Can you draw the seal between a dust bin and its hinged lid? The fan pulls 4,000 Pa inside, and a leak there costs suction.

The lid has a rectangular skirt, 142.8 × 79.3 mm with corners of about 1 mm, which reaches 4.9 mm down into the bin. The bin's wall round it is 148.8 × 85.3 inside with 2.4 mm corners, so there are 3 mm between them on every side. The lid's plate lies on the bin's rim and must still do so with the seal in place. The hinge's axis is 6.8 mm outside the skirt and 0.4 under the rim, so the far side comes in almost straight and the near side swings.

The seal stays on the lid when it opens. A small finger latch closes the lid, so the seal may not push back hard. It is washed under the tap. We'll order 60,000 a year.

A solid ring squeezed into a 3 mm gap would push the lid up against its small latch. This seal has a thin lip instead, which bends with little force.

The band is 1.8 mm thick and 3 high. It is 0.2 mm smaller than the skirt on each side. That stretches it by only 1.6 mm in 441, or 0.4%; at a modulus of about 2 MPa the band then pulls with 0.04 N, and the mould's tolerance can take even that away. By its stretch alone, the seal could therefore slip off when the lid opens and the lip drags on the bin's wall. So it is glued to the skirt all round, with a thin film of neutral alkoxy-cure silicone adhesive. That cures with the air's moisture, and the lid is left open for a day before it is first shut. On the skirt it leaves 1.2 mm to the bin's wall.

The lip closes that gap. It is 0.7 mm thick and stands 1.8 out from the band's lower edge, 0.6 more than the gap. It folds upward as the lid goes down, also on the hinge side, where the lid swings in. All of the seal lies below the lid's plate, so the plate still rests on the rim.

Silicone stays soft through washing and takes little set while the lid is shut. The ring is compression-moulded and parted at its lip.

The model, in build123d:

```python
"""Bin seal, drawn unstretched in its place on the closed lid. Z points up, and the bin's rim lies at BIN_RIM, not at zero."""

import functools
import math
from build123d import *

DRAFT, UNDRAFTED = 0.6, 3  # degrees; walls up to this depth stand straight
BIN = (-76, 76, -93, -4.5)
BIN_FLANGE = 71.7
BIN_RIM = 74.7
BIN_SLOPE = 5


def grown(box, by):
    return box[0] - by, box[1] + by, box[2] - by, box[3] + by


def rect(x0, x1, y0, y1, r=0):
    with BuildSketch() as s, Locations(((x0 + x1) / 2, (y0 + y1) / 2)):
        RectangleRounded(abs(x1 - x0), abs(y1 - y0), r) if r else Rectangle(abs(x1 - x0), abs(y1 - y0))
    return s.sketch


def lean(depth):
    return depth * math.tan(math.radians(DRAFT))


def drafted(start, end, *sketches, angle=None, on=Plane.XY):
    angle = (DRAFT if abs(end - start) > UNDRAFTED + 0.01 else 0) if angle is None else angle
    way, solids = Vector(0, 0, math.copysign(1, end - start)), []
    for face in [f for s in sketches for f in s.faces()]:
        solid = extrude(Pos(0, 0, start) * face, abs(end - start), dir=way, mode=Mode.PRIVATE).solid()
        if angle:
            solid = solid.draft([f for f in solid.faces() if abs(f.normal_at().Z) < 0.5], Plane((0, 0, start), z_dir=way), angle)
        solids.append(on.location * solid)
    return solids


def boss(start, end, *sketches, **how):
    add(drafted(start, end, *sketches, **how))


def bin_face(z):
    """Where the outside of the bin's front wall lies at height z; below BIN_FLANGE it leans back toward the bottom."""
    return BIN[3] - (BIN_FLANGE - z) * math.tan(math.radians(BIN_SLOPE))


def bin_box(inset=0, z=BIN_FLANGE):
    return *grown(BIN, -inset - lean(BIN_FLANGE - z))[:3], bin_face(z) - inset


def bin_plan(inset=0, z=BIN_FLANGE):
    return rect(*bin_box(inset, z), max(4 - inset, 1))


@functools.cache
def make_bin_seal():
    """A band glued round the lid's skirt, with a thin lip that folds against the bin's wall."""
    with BuildPart() as seal:
        boss(BIN_RIM - 3, BIN_RIM, bin_plan(3) - bin_plan(4.8))
        boss(BIN_RIM - 3, BIN_RIM - 2.3, bin_plan(1.2) - bin_plan(4))
    return seal.part


result = make_bin_seal()
```
